- Job: joins a small gripper to a robot arm. Datum: middle of the plate's underside, z up to the robot.
- Robot screws from above: M10 at (21, -17.5) and (-21, 17.5); M8 at (21, 17.5) and (-21, -17.5); M4 at (-22.5, -7), (22.5, 7), (±8, 20) and (±8, -20). Centre pin 6 mm, 5 mm long.
- Housing below, 44 x 39 mm: M4 screws enter 7 mm at (15.5, 13.5) and (-15.5, -13.5); 3 mm dowels stand 4 mm proud at (±13, 0).
- An M3 x 12 cap screw on the axis pulls the gripper's shank up with 1.5 kN. The shank ends 0.5 mm below the datum and needs 8 mm of screw.
- Two M5 accessory screws, 8 mm deep, go in one side.
- Room: 60 x 55 x 13 mm. Keep it light.
- Wiped with neutral cleaner. 500 a year.

The robot's M10 screws set the thickness: 11.5 mm less a 0.8 mm countersink leaves 10.7 mm of thread. I mill the plate from 6061-T6 flat bar and anodise it.

The centre hole is 6 mm wide and 8.5 mm deep. It takes the pin, and the draw screw's head lies on its floor, 5.5 mm down and clear of the pin. Round the 5.5 mm head the 3 mm floor shears at 1500 / (π x 5.5 x 3) = 29 MPa. The screw then reaches 8.5 mm into the shank.

One dowel hole is round and the other is a slot along their common line, so the pair locates without fighting over its spacing.

The M5 accessory threads go in the left end at y = -0.5 and 8.5. That leaves 2 mm to the M4 thread on one side and 1.5 mm to the M10 on the other. Two pockets 8 mm deep in the underside save about 9 g. The front also has two shallow plain holes.

The part in CadQuery (millimetres):

```python
"""Adapter plate."""

from math import radians, tan
import cadquery as cq

PITCH = {3: 0.5, 4: 0.7, 5: 0.8, 6: 1.0, 8: 1.25, 10: 1.5}
TAP_DRILL = {3: 2.5, 4: 3.3, 5: 4.2, 6: 5.0, 8: 6.8, 10: 8.5}
CLEAR = {3: 3.4, 4: 4.5}
LEAD = 0.4  # lead-in chamfer of the centre hole
EDGE = 0.3  # broken edges
PLATE_X, PLATE_Y, PLATE_T, PLATE_CORNER = 56, 50, 11.5, 4
BOLT_X, BOLT_Y = 21, 17.5  # robot face: 2 x M10 and 2 x M8 on 42 x 35
PLATE_THREADS = {
    10: [(BOLT_X, -BOLT_Y), (-BOLT_X, BOLT_Y)],
    8: [(BOLT_X, BOLT_Y), (-BOLT_X, -BOLT_Y)],
    4: [(-22.5, -7), (-8, -20), (8, -20), (22.5, 7), (8, 20), (-8, 20)],
}
PLATE_SINK = 0.8
PILOT_D, PILOT_DEEP = 6, 8.5  # the draw screw's head lies on the floor, 5.5 under the robot face
SIDE_X, SIDE_Z = 18, 6
SIDE_D, SIDE_DEEP = 5, 1.3  # the front holes take no screw: they are plain and end short of the robot threads behind them
ACCESSORY_THREAD, ACCESSORY_DEEP, ACCESSORY_Y = 5, 8, (-0.5, 8.5)  # M5 x 0.8 for a hose or sensor bracket, in the left end between the robot threads
PLATE_SCREW_DEEP = 8.5
DOWEL_D = 3
DOWEL_DEEP = 4.5
DOWELS = [(-13, 0), (13, 0)]
DOWEL_SLOT_L, DOWEL_SLOT_W = 5, DOWEL_D + 0.03  # the first dowel locates the plate; the second only clocks it, in a slot along their line
RELIEF_L, RELIEF_W, RELIEF_DEEP, RELIEF_Y = 22, 10, 8, 11  # two pockets over the housing save weight
POST_X = 15.5
POST_Y = 13.5
POSTS = [(POST_X, POST_Y), (-POST_X, POST_Y), (-POST_X, -POST_Y), (POST_X, -POST_Y)]
PLATE_SCREWS = POSTS[::2]
UP, DOWN = (0, 0, 1), (0, 0, -1)


def drill_depth(size, thread):
    """Full-diameter depth of the tap drill under a blind thread."""
    return thread + 1.5 * PITCH[size] + 0.1


def point(d):
    """Length of a 140 degree drill point."""
    return d / 2 * tan(radians(20))


def turned(outline):
    """A solid of revolution about z from (radius, z) corners."""
    return cq.Workplane("XZ").polyline(outline).close().revolve(360, (0, 0), (0, 1))


def hole(body, at, way, d, depth, lead=0.0, tip=0.0):
    """Cuts a hole from a point along a direction, with a lead-in chamfer and a drill point."""
    mouth = [(d / 2 + lead, 0), (d / 2, lead)] if lead else [(d / 2, 0)]
    tool = turned([(0, 0), *mouth, (d / 2, depth), (0, depth + tip)])
    return body.cut(tool.val().moved(cq.Plane(origin=at, normal=way).location))


def blind_thread(body, at, way, size, depth, lead=0.0):
    """Cuts a blind thread with the tap drill's hole under it."""
    body = hole(body, at, way, size, depth, lead)
    return hole(body, at, way, TAP_DRILL[size], drill_depth(size, depth), tip=point(TAP_DRILL[size]))


plate = (
    cq.Workplane("XY")
    .box(PLATE_X, PLATE_Y, PLATE_T, centered=(True, True, False))
    .edges("|Z")
    .chamfer(PLATE_CORNER)
    .edges("#Z")
    .chamfer(EDGE)
)
for size, places in PLATE_THREADS.items():
    for x, y in places:
        plate = hole(plate, (x, y, PLATE_T), DOWN, size, PLATE_T, PLATE_SINK)
plate = hole(plate, (0, 0, PLATE_T), DOWN, PILOT_D, PILOT_DEEP, LEAD)
plate = hole(plate, (0, 0, PLATE_T), DOWN, CLEAR[3], PLATE_T)
for x in (-SIDE_X, SIDE_X):
    plate = hole(plate, (x, -PLATE_Y / 2, SIDE_Z), (0, 1, 0), SIDE_D, SIDE_DEEP, PLATE_SINK, point(SIDE_D))
for y in ACCESSORY_Y:
    plate = blind_thread(plate, (-PLATE_X / 2, y, SIDE_Z), (1, 0, 0), ACCESSORY_THREAD, ACCESSORY_DEEP, EDGE)
for x, y in PLATE_SCREWS:
    plate = blind_thread(plate, (x, y, 0), UP, 4, PLATE_SCREW_DEEP, EDGE)
plate = hole(plate, (*DOWELS[0], 0), UP, DOWEL_D, DOWEL_DEEP + 0.5, EDGE, point(DOWEL_D))

slot_x, slot_y = DOWELS[1]
plate = plate.cut(
    cq.Workplane("XY").center(slot_x, slot_y).slot2D(DOWEL_SLOT_L, DOWEL_SLOT_W).extrude(DOWEL_DEEP)
)
slot_mouth = cq.selectors.BoxSelector(
    (slot_x - DOWEL_SLOT_L / 2 - 0.1, slot_y - DOWEL_SLOT_W / 2 - 0.1, -0.1),
    (slot_x + DOWEL_SLOT_L / 2 + 0.1, slot_y + DOWEL_SLOT_W / 2 + 0.1, 0.1),
    boundingbox=True,
)
plate = plate.edges(slot_mouth).chamfer(EDGE)

plate = plate.cut(
    cq.Workplane("XY")
    .pushPoints([(0, -RELIEF_Y), (0, RELIEF_Y)])
    .slot2D(RELIEF_L, RELIEF_W)
    .extrude(RELIEF_DEEP)
)

result = plate
```
